- Houses a drone's mission computer and mobile modem, on a cross rod between the front legs.
- The rod is 10 mm outside and runs across the aircraft. 180 mm of it is free between its end fittings. The box slides on before the second fitting is mounted.
- Computer: 68 x 46 x 20 mm, 80 g, 6 W. Modem: 68 x 30 x 16 mm, 40 g, 3 W. Each has two M3 threads in its foot, 60 mm apart along its length.
- All their sockets are in the rear faces, centred 9 mm above the foot. The plugs are up to 12 mm high and 7 mm wide. Leads must plug in with the box closed.
- A flat lid closes the top and must come off.
- The box must keep the tilt it is set to.
- Outdoors, with some rain; 100 a year.

The two units lie side by side with their sockets aft, which sets a box of 90 x 104 x 28 mm. I print it in PA12 powder, because clamps, screw posts and windows then come in one piece. Walls and floor are 2 mm.

Nine watts in a closed plastic box would build up heat. The floor therefore has a window under each unit, 48 x 38 and 48 x 22 mm, and the metal cases shed heat there to the air below. The screws enter from below beside these windows.

Two more windows in the rear wall, 42 and 24 mm wide, let every plug in from outside. The openings also let spray in, so the box shelters the units but doesn't seal them.

Underneath, two slit collars, 92 mm apart, grip the rod with an M3 screw each and hold the tilt. Four corner posts take thread-forming screws for the lid.

CAD program (FreeCAD, mm):

```python
"""Pod."""

import FreeCAD as App
import Part
from FreeCAD import Vector

CLEAR = {3: 3.4, 4: 4.5, 6: 6.6}  # clearance holes
PILOT = {2.2: 1.75, 2.9: 2.3}  # for thread-forming screws in nylon
LEAD_IN = 0.5
SLIT = 1.5
EAR_W = 10
ROD_D = 10
POD_MID = 3
POD_SIZE = (90, 104, 28)
POD_FLOOR = 9
POD_WALL = 2
POD_LUG_Y = 46
POD_SCREWS = [(POD_MID + x, y) for x in (-40, 40) for y in (-47, 47)]
MODULE_X = -5
MODULE_PITCH = 60
COMPUTER_Y = 19
MODEM_Y = -26
PORT_Z = 9


def rounded_box(size, corner, r, axis=Vector(0, 0, 1)):
    """A box with its four edges along axis rounded."""
    box = Part.makeBox(*size, corner)
    edges = [e for e in box.Edges if abs(e.tangentAt(e.FirstParameter).dot(axis)) > 0.9]
    return box.makeFillet(r, edges)


def pinch_collar(d, length):
    """A slit collar along Z for a tube of diameter d, with ears at +Y for an M3 screw."""
    collar = Part.makeCylinder(d / 2 + 3, length, Vector(0, 0, -length / 2))
    ear_end = d / 2 + 7
    ear = Part.makeBox(EAR_W, ear_end, 9, Vector(-EAR_W / 2, 0, -4.5))
    tip = Part.makeCylinder(4.5, EAR_W, Vector(-EAR_W / 2, ear_end, 0), Vector(1, 0, 0))
    collar = collar.multiFuse([ear, tip]).removeSplitter()
    slit = Part.makeBox(SLIT, 2 * d, length, Vector(-SLIT / 2, 0, -length / 2))
    hole = Part.makeCylinder(CLEAR[3] / 2, EAR_W, Vector(-EAR_W / 2, ear_end, 0), Vector(1, 0, 0))
    return collar.cut(slit).cut(hole)


def collar_bore(d, length):
    r, z = d / 2, length / 2
    points = [(0, -z - 9), (r + LEAD_IN, -z - 9), (r + LEAD_IN, -z), (r, LEAD_IN - z), (r, z - LEAD_IN), (r + LEAD_IN, z), (r + LEAD_IN, z + 9), (0, z + 9)]
    profile = Part.makePolygon([Vector(0, a, b) for a, b in points + points[:1]])
    return Part.Face(profile).revolve(Vector(0, 0, 0), Vector(0, 0, 1), 360)


def make_pod():
    """Holds the computer and the modem; the cross rod runs along Y through the origin."""
    length, width, height = POD_SIZE
    x0, y0 = POD_MID - length / 2, -width / 2
    floor_top = POD_FLOOR + POD_WALL
    lugs = [App.Placement(Vector(0, y, 0), App.Rotation(Vector(1, 0, 0), -90)) for y in (-POD_LUG_Y, POD_LUG_Y)]

    pod = rounded_box(POD_SIZE, Vector(x0, y0, POD_FLOOR), 5)
    pocket = rounded_box(
        (length - 2 * POD_WALL, width - 2 * POD_WALL, height),
        Vector(x0 + POD_WALL, y0 + POD_WALL, floor_top),
        3,
    )
    for x, y in POD_SCREWS:
        pocket = pocket.cut(Part.makeCylinder(3.5, height, Vector(x, y, floor_top)))
    pod = pod.cut(pocket)

    for y, window in ((COMPUTER_Y, 38), (MODEM_Y, 22)):
        # the cases shed their heat here
        pod = pod.cut(rounded_box((48, window, floor_top), Vector(MODULE_X - 24, y - window / 2, 0), 3))
        for x in (MODULE_X - MODULE_PITCH / 2, MODULE_X + MODULE_PITCH / 2):
            pod = pod.cut(Part.makeCylinder(CLEAR[3] / 2, floor_top, Vector(x, y, 0)))

    for y, window in ((COMPUTER_Y, 42), (MODEM_Y, 24)):
        # the plugs go in from outside
        corner = Vector(x0, y - window / 2, floor_top + PORT_Z - 7.5)
        pod = pod.cut(rounded_box((POD_WALL, window, 15), corner, 2, Vector(1, 0, 0)))

    for x, y in POD_SCREWS:
        pod = pod.cut(Part.makeCylinder(PILOT[2.9] / 2, 10, Vector(x, y, POD_FLOOR + height - 10)))

    collar = pinch_collar(ROD_D, 10).fuse(Part.makeBox(12, POD_FLOOR, 10, Vector(-6, -POD_FLOOR, -5)))
    pod = pod.multiFuse([collar.transformed(lug.toMatrix()) for lug in lugs])
    bore = collar_bore(ROD_D, 10)
    for lug in lugs:
        pod = pod.cut(bore.transformed(lug.toMatrix()))
    return pod.removeSplitter()


result = make_pod()
Part.show(result)
```
